A welded vacuum chamber, 304 mm square inside and 309 mm outside with outer corners of 5 mm radius, needs a gas-tight rear wall that bears 0.101 MPa from outside while at up to 300 °C. Two upright channel ribs, 35 mm wide, are welded to its outer face, centred 55 mm to each side of the chamber's axis. Measured from that axis, the pump line's boss has an 11.8 mm spigot 132 mm toward the latch side and 136 mm down, and the vent line's boss a 7.8 mm spigot 118 mm toward the latch side at axis height; the inside meets water and solvent vapour and is wiped with alcohol, and 600 chambers are built a year.

The atmosphere pushes on this wall with 9.3 kN (0.101 × 304²), so its thickness follows from the widest strip that the ribs leave free. That strip runs from a rib's leg to the side wall, 79.5 mm. In 2.5 mm sheet it bears 51 MPa (0.101 × 79.5² / (2 × 2.5²)). My limit is 73 MPa, two thirds of the proof stress of 304 stainless at 300 °C. Sheet of 2 mm would reach 80 MPa.

The plate is a flat laser-cut blank, 309 mm square, that covers the ends of the chamber's walls. The vacuum therefore presses it onto their edges, and the weld mainly has to seal. Its corners have the walls' 5 mm outer radius, so the seam runs round evenly.

Two holes of 12 and 8 mm take the bosses' spigots with 0.2 mm of play, which places the bosses for welding. Stainless 304, passivated after welding, withstands the vapour and the alcohol without paint.

CAD program (OpenSCAD, mm):

```openscad
// Chamber back.

$fn = 96;

WIDTH = 444;
HEIGHT = 641;
HALF = WIDTH / 2;
AXIS_Z = HEIGHT - HALF;  // middle of chamber, door and latch
BORE = 304;
WALL = 2.5;
OUTER = BORE / 2 + WALL;
VACUUM_PORT = [132, 283];
VACUUM_SPIGOT = 12;
VENT_PORT = [118, AXIS_Z];
VENT_SPIGOT = 8;
eps = 0.01;

module rounded(width, height, radius) {
    offset(r = radius)
        square([width - 2 * radius, height - 2 * radius], center = true);
}

// A hole through the wall, at a port given in y and height.
module port_hole(port, d) {
    translate([eps, port[0], port[1] - AXIS_Z])
        rotate([0, -90, 0])
            cylinder(d = d, h = WALL + 2 * eps);
}

difference() {
    translate([-WALL, 0, 0])
        rotate([90, 0, 90])
            linear_extrude(height = WALL)
                rounded(2 * OUTER, 2 * OUTER, 2 * WALL);
    port_hole(VACUUM_PORT, VACUUM_SPIGOT);
    port_hole(VENT_PORT, VENT_SPIGOT);
}
```
